An upright test frame, 700 mm long, has an upper and a lower member that carry samples of up to 10 kg in all. One part serves for both, 40 a year.

Measure from either end, and from the outer long edge.
- Three uprights of 30 x 60 mm meet the inner edge, centred at 30, 350 and 670 mm, held by 30 mm corner brackets with M6 screws for 8 mm slots.
- Drive plates lie on the rear face at one or both ends. Their M6 screws are 87 and 109 mm from the end, 15 and 45 mm from the outer edge.
- Sample fixtures need 8 mm slots at 30 mm pitch on the front.
- If a sample jams, a drive bends the member out of the frame's plane with 341 N m for as long as it pushes, and with 775 N m at its peak unless an alarm stops it first.
- The ends are within reach of hands and take covers with M5 screws.

The fixtures' slots at 30 mm pitch decide the section: stock 30 x 60 profile in 6063-T6, with its wide face to the front. Two slots run along that face, and two on the rear line up with the drive plates' screws at 15 and 45 mm.

This puts the shallow 30 mm depth in the direction of the jam load. The section modulus there is about 4.3 cm³, so 341 N m gives about 80 MPa, less than half of the yield strength. The 775 N m peak would give about 180 MPa, above the guaranteed 170 MPa, so the alarm must act first. Turned the other way the profile would be stiffer, but it would show only one slot to the fixtures.

The piece is sawn to 700 mm. Brackets, plates and samples all clamp in the slots, so it has no cross holes and suits top and bottom alike. Both 4.2 mm ports are tapped M5, 12 mm deep, at each end for the covers.

The part in build123d (millimetres):

```python
"""Frame rail, along Z from one end. X and Y count from the middle of the section: the long edges lie at Y = -30 and 30, and either can be the outer one."""

import math
from collections import namedtuple
from build123d import *

CELL, CELL_R, PORT_D = 30, 2, 4.2
SLOT_W, SLOT_LIP, SLOT_INNER_W, SLOT_SIDE, SLOT_DEPTH = 8.2, 2.2, 16.5, 5.1, 9
PORT_TAP_DEPTH = 12
LEAD_IN = 0.5
FRAME_L = 700
Metric = namedtuple("Metric", "pitch clear head key counterbore")
M = {3: Metric(0.5, 3.4, 5.5, 2.5, 6.5), 4: Metric(0.7, 4.5, 7, 3, 8), 5: Metric(0.8, 5.5, 8.5, 4, 10), 6: Metric(1, 6.6, 10, 5, 11), 8: Metric(1.25, 9, 13, 6, 14)}
COUNTERSINK_D = 13.4
DRILL_POINT = 0.3
Holes = namedtuple("Holes", "kind size face points depth through sink", defaults=(True, 0))
WAYS = {"+X": (1, 0, 0), "-X": (-1, 0, 0), "+Y": (0, 1, 0), "-Y": (0, -1, 0), "+Z": (0, 0, 1), "-Z": (0, 0, -1)}


def row(count, pitch, x=0):
    return [(x + (k - (count - 1) / 2) * pitch, 0) for k in range(count)]


def level(spots, z, x=0, y=0):
    return [(x + u, y + v, z) for u, v in spots]


def profile_section(cells):
    """Outline, voids and screw ports of a slotted profile one cell wide in x and one or two in y."""
    floor = SLOT_INNER_W / 2 - (SLOT_DEPTH - SLOT_SIDE)
    flank = [(SLOT_W / 2, 0), (SLOT_W / 2, SLOT_LIP), (SLOT_INNER_W / 2, SLOT_LIP), (SLOT_INNER_W / 2, SLOT_SIDE), (floor, SLOT_DEPTH)]
    slot = [(-s, depth) for s, depth in flank] + flank[::-1]
    corners = []
    for (c, s), count, reach in zip(((1, 0), (0, 1), (-1, 0), (0, -1)), (1, cells) * 2, (cells, 1) * 2):
        side = [(middle + u, depth - reach * CELL / 2, 0) for middle, _ in row(count, CELL) for u, depth in slot]
        corners += [(c * u - s * v, s * u + c * v, r) for u, v, r in side + [(count * CELL / 2, -reach * CELL / 2, CELL_R)]]
    quarter = [(CELL / 2 - SLOT_LIP, SLOT_SIDE - 0.5), (SLOT_INNER_W / 2 + 0.5, SLOT_SIDE - 0.5), (floor, SLOT_DEPTH)]
    half = quarter + [(-x, y) for x, y in reversed(quarter)]
    return corners, [half + [(-x, -y) for x, y in half]] * (cells - 1), [(0, y) for y, _ in row(cells, CELL)]


def rounded(corners):
    """For each corner of an outline: where its arc starts and ends, and its radius, which is negative where the outline turns right."""
    for before, (x, y, *r), after in zip(corners[-1:] + corners[:-1], corners, corners[1:] + corners[:1]):
        a, b = math.atan2(y - before[1], x - before[0]), math.atan2(after[1] - y, after[0] - x)
        turn, r = math.remainder(b - a, math.tau), r[0] if r else 0
        cut = r * math.tan(abs(turn) / 2)
        yield (x - cut * math.cos(a), y - cut * math.sin(a)), (x + cut * math.cos(b), y + cut * math.sin(b)), math.copysign(r, turn)


HANGING = (Align.CENTER, Align.CENTER, Align.MAX)


def sketch(corners, plane=Plane.XY):
    arcs = list(rounded(corners))
    with BuildSketch(plane) as drawn:
        with BuildLine():
            for (start, end, r), (following, _, _) in zip(arcs, arcs[1:] + arcs[:1]):
                if r:
                    RadiusArc(start, end, -r)
                if math.dist(end, following) > 1e-6:
                    Line(end, following)
        make_face()
    return drawn.sketch


def drill(patterns):
    for kind, size, face, points, depth, through, sink in patterns:
        with Locations(*[Plane(point, z_dir=WAYS[face]).location for point in points]):
            if kind == "countersink":
                CounterSinkHole(M[size].clear / 2, COUNTERSINK_D / 2, depth, 90)
            elif sink:
                CounterBoreHole(M[size].clear / 2, M[size].counterbore / 2, sink, depth)
            else:
                Hole((M[size].clear if kind == "clear" else size) / 2, depth)
            if kind == "bore":
                Cone(size / 2, size / 2 + LEAD_IN, LEAD_IN, align=HANGING, mode=Mode.SUBTRACT)
            if kind in ("drill", "tap", "ream") and not through:
                d, deep = (size, depth) if kind == "drill" else pilot_hole(kind, size, depth)
                Hole(d / 2, deep)
                with Locations((0, 0, -deep)):
                    Cone(0, d / 2, DRILL_POINT * d, align=HANGING, mode=Mode.SUBTRACT)


def pilot_hole(kind, size, depth):
    """Diameter and depth of the drilled hole under a blind thread or dowel seat."""
    return (round(size - M[size].pitch + 0.01, 1), depth + 3 * M[size].pitch) if kind == "tap" else (size - 0.2, depth + 2)


def port_holes(cells, length):
    return [Holes("tap", 5, face, level(profile_section(cells)[2], z), PORT_TAP_DEPTH) for face, z in (("-Z", 0), ("+Z", length))]


cells = 2
length = FRAME_L
holes = port_holes(2, FRAME_L)

corners, voids, ports = profile_section(cells)
with BuildPart() as profile:
    with BuildSketch():
        add(sketch(corners))
        for void in voids:
            Polygon(*void, align=None, mode=Mode.SUBTRACT)
        with Locations(*ports):
            Circle(PORT_D / 2, mode=Mode.SUBTRACT)
    extrude(amount=length)
    drill(holes)

result = profile.part
```
